In a robot finger's second link, needed 2,500 times a year, the lower hinge is driven from the link before and the upper one from inside. With the lower hinge along y at z = 0 and x toward the back, that link's cheeks fill y = ±7.2 and its round gear guard reaches 7.25 mm from the hinge; a 4 mm shaft passes 0.68 N m through a six-lobed head, 5.6 mm across, at y = -8.4, and is drawn up at y = 8.4 by a countersunk screw with a 5.1 mm head in a 5.3 mm countersink, while the hinge turns from -20° to 105°. The upper hinge, at z = 25, has two 9 mm bearings with flanges inside at y = ±5.25, ears of the next link from y = ±7.4, and a drive 12 mm across and 10.6 mm long, the last 0.4 mm narrowed to 10.9 mm across, with its face at z = 18.55, screwed from both sides at z = 16.75; a circuit board lies on x = 6.6.

One end must straddle its neighbour and the other must fit inside the next, so the frame is a fork below and a pair of cheeks above. Milled 7075-T6 gives both in one piece, with the head's six-lobed hole broached.

The ears run from 7.4 to 8.4 mm. One ear takes the whole torque, and its arm is 7.4 mm wide: 680 / (1 × 7.4² / 6) = 75 MPa. The ear is weakest at the 1.39 mm round the head's lobes, which limits what knocks the finger stands. The frame has thinner walls, 0.9 mm round the bearings and 0.7 mm beside the slit for the drive's lead, but the bearings' rings are 1.95 mm deep: 1.6 mm² where the frame's bevel trims them, against the ear's 1.4 mm². The fork's root lies at 7.6 mm, 0.35 mm clear of the guard.

The drive fills the link from 18.55 down to 7.95 mm, so it seats on a narrow step just above the root, round an 11 mm hole. Above z = 11 the sides step in to 7.2 mm, clear of the next link's ears. A slit down the bore's back passes the drive's lead, and two posts locate the board.

CAD program (CadQuery, mm):

```python
"""Middle frame."""

import math
import cadquery as cq

MIDDLE = 25
SHAFT_D = 4
LOBES_A = 5.6
LOBES_B = 4.05
LOBES_R = 0.5
SINK_D = 5.3
PRESS = 0.02
SLIP = 0.02
BEARING_D = 9
BEARING_SEAT = BEARING_D - PRESS / 2
CHEEK_IN, CHEEK_OUT, CHEEK_R = 5.25, 7.2, 5.4
EAR_IN, EAR_OUT, EAR_R, ARM_HALF, EAR_SLOPE = 7.4, 8.4, 4.2, 3.7, 15  # an ear's eye narrows at that slope into its arm
MOTOR_D = 12
MOTOR_FACE = 6.45
MOTOR_SCREW_AT = 1.8
SHORT_MOTOR = 10.6
END_CAP = 0.4
RIB_BORE = 11
FRAME_BACK, FRAME_PALM, FRAME_BEVEL = 6.6, 6.85, 12.1  # the corners are bevelled where |x| + |y| passes FRAME_BEVEL
LEAD_FLOOR, LEAD_W, FORK_ROOT, FORK_TOP = 5.2, 2.5, 7.6, 11
LEAD_IN, MILL_R = 0.3, 3.2  # inside corners suit a 6 mm cutter
JOINT_BOARD = (17, 9)
POST_D, POST_H, POST_AT = 1, 0.5, -10  # two posts in notches of a joint board's edges locate its angle chip
MOTOR_PLUG = (-16.5, 1.8)


def polar(r, angle):
    return r * math.cos(math.radians(angle)), r * math.sin(math.radians(angle))


def outline(plane, *corners):
    """A closed wire through corners (u, v) or (u, v, radius); the first corner is sharp."""
    points = [cq.Vector(*c[:2]) for c in corners]
    at = points[0]
    wire = cq.Workplane(plane).moveTo(at.x, at.y)
    for k in range(1, len(corners)):
        p = start = end = points[k]
        rounded = len(corners[k]) == 3
        if rounded:
            radius = corners[k][2]
            a, b = (points[k - 1] - p).normalized(), (points[(k + 1) % len(points)] - p).normalized()
            half = math.acos(a.dot(b)) / 2
            back = radius / math.tan(half)
            start, end = p + a * back, p + b * back
            middle = p + (a + b).normalized() * (radius / math.sin(half) - radius)
        if (start - at).Length > 1e-6:
            wire = wire.lineTo(start.x, start.y)
        if rounded:
            wire = wire.threePointArc(middle, end)
        at = end
    return wire.close()


def both_sides(*corners):
    """Corners, followed by their mirror images about v."""
    return [*corners, *((-c[0], *c[1:]) for c in reversed(corners))]


def six_lobes(plane, play=0):
    """The outline of a joint shaft's head, so much larger across, with a lobe toward +v."""
    hub, root, cos = LOBES_A / 2 - LOBES_R, LOBES_B / 2, math.cos(math.radians(30))
    flute = (hub**2 + root**2 - 2 * hub * root * cos - LOBES_R**2) / (2 * (LOBES_R - root + hub * cos))

    def joint(lobe, side):
        centre = cq.Vector(*polar(hub, lobe))
        toward = cq.Vector(*polar(root + flute, lobe + 30 * side)) - centre
        p = centre + toward.normalized() * (LOBES_R + play / 2)
        return p.x, p.y

    wire = cq.Workplane(plane).moveTo(*joint(30, -1))
    for a in range(30, 360, 60):
        wire = wire.threePointArc(polar((LOBES_A + play) / 2, a), joint(a, 1))
        wire = wire.threePointArc(polar(root + play / 2, a + 30), joint(a + 60, -1))
    return wire.close()


def frame_section(half):
    """A link frame's cross-section (x, y)."""
    side = [(-FRAME_PALM, FRAME_BEVEL - FRAME_PALM), (half - FRAME_BEVEL, half), (FRAME_BEVEL - half, half), (FRAME_BACK, FRAME_BEVEL - FRAME_BACK)]
    return cq.Workplane("XY").polyline([*side, *((x, -y) for x, y in side[::-1])]).close()


def cheek_line(length):
    """Corners (x, z) of a frame's end that carries a joint's bearings, from the back to the palm side."""
    corners = [(FRAME_BACK, -MOTOR_FACE), (CHEEK_R, FRAME_BACK - CHEEK_R - MOTOR_FACE, MILL_R), (CHEEK_R, CHEEK_R, CHEEK_R), (-CHEEK_R, CHEEK_R, CHEEK_R), (-CHEEK_R, -7.1, MILL_R), (-FRAME_PALM, -8.55)]
    return [(c[0], length + c[1], *c[2:]) for c in corners]


def ear_line(half):
    """Corners (x, z) of an ear, from its arm's palm edge round the eye to the back edge."""
    r, slope = EAR_R, math.radians(EAR_SLOPE)
    return both_sides((-half, (r - half * math.cos(slope)) / math.sin(slope), MILL_R), (-r * math.tan(math.pi / 4 + slope / 2), -r, r))


# a board that lies along the link, on its back
LINK_BOARD = cq.Plane(origin=(FRAME_BACK, 0, MIDDLE), xDir=(0, 0, 1), normal=(1, 0, 0))


def drive_room(length):
    """What a drive takes from its frame: the gap between the cheeks, the motor's bore and the bearings' seats."""
    gap = cq.Workplane("XY", origin=(0, 0, MIDDLE - MOTOR_FACE)).box(20, 2 * CHEEK_IN, 20, centered=(True, True, False))
    bore = cq.Workplane("XY", origin=(0, 0, MIDDLE + END_CAP - MOTOR_FACE - length)).circle(MOTOR_D / 2).extrude(30)
    seats = cq.Workplane("XZ", origin=(0, 0, MIDDLE)).circle(BEARING_SEAT / 2).extrude(10, both=True)
    mouths = [
        cq.Workplane(obj=cq.Solid.makeCone(
            BEARING_SEAT / 2 - 0.1, BEARING_SEAT / 2 + LEAD_IN + 0.1, LEAD_IN + 0.2,
            cq.Vector(0, side * (CHEEK_IN + LEAD_IN + 0.1), MIDDLE), cq.Vector(0, -side, 0)))
        for side in (-1, 1)
    ]
    return [gap, bore, seats, *mouths]


def lead_way():
    """A slit along the bore's back, down which the motor's lead passes as the motor goes in, and a groove from there to the board's edge."""
    x, half = MOTOR_PLUG[0], LEAD_W / 2
    way = outline(LINK_BOARD, (-MOTOR_FACE + 1, -half), (-MOTOR_FACE + 1, half), (x + half, half), (x + half, 9), (x - half, 9), (x - half, -half, half))
    return way.extrude(LEAD_FLOOR - FRAME_BACK)


def ear_holes():
    """The ear at -y takes the shaft's head, and the other its screw."""
    depth = EAR_IN - EAR_OUT - 0.1
    head = six_lobes(cq.Plane.named("XZ", (0, -EAR_OUT, 0)), SLIP).extrude(depth)
    tail = (
        cq.Workplane("XY", origin=(0, EAR_OUT, 0))
        .polyline([(0, 0), (SINK_D / 2, 0), (SHAFT_D / 2, (SHAFT_D - SINK_D) / 2), (SHAFT_D / 2, depth), (0, depth)])
        .close()
        .revolve(360, (0, 0, 0), (0, 1, 0))
    )
    return [head, tail]


rise = FORK_ROOT + 1.6
frame = outline(
    cq.Plane.named("XZ"),
    (-FRAME_PALM, 9.7), (-ARM_HALF, FORK_ROOT, MILL_R), *ear_line(ARM_HALF), (ARM_HALF, 6, MILL_R), (LEAD_FLOOR, FORK_ROOT),
    (LEAD_FLOOR, rise, MILL_R), (FRAME_BACK, rise + FRAME_BACK - LEAD_FLOOR), *cheek_line(MIDDLE),
).extrude(EAR_OUT, both=True)
frame = frame.intersect(frame_section(EAR_OUT).extrude(2 * MIDDLE, both=True))

for side in (-1, 1):
    frame = frame.cut(
        cq.Workplane("XY", origin=(0, side * (CHEEK_OUT + 2), FORK_TOP)).box(20, 4, MIDDLE, centered=(True, True, False))
    )
frame = frame.cut(cq.Workplane("XY", origin=(0, 0, FORK_ROOT - 20)).box(20, 2 * EAR_IN, 20, centered=(True, True, False)))
frame = frame.cut(cq.Workplane("XY").circle(RIB_BORE / 2).extrude(MIDDLE))
for room in (*drive_room(SHORT_MOTOR), lead_way()):
    frame = frame.cut(room)

posts = (
    cq.Workplane(LINK_BOARD)
    .pushPoints([(POST_AT, side * JOINT_BOARD[1] / 2) for side in (-1, 1)])
    .circle(POST_D / 2)
    .extrude(POST_H)
)
frame = frame.union(posts)

# the screw pair that holds the motor
screws = cq.Workplane("XZ", origin=(0, 0, MIDDLE - MOTOR_FACE - MOTOR_SCREW_AT)).circle(1.7 / 2).extrude(20, both=True)
frame = frame.cut(screws)
for hole in ear_holes():
    frame = frame.cut(hole)

result = frame
```
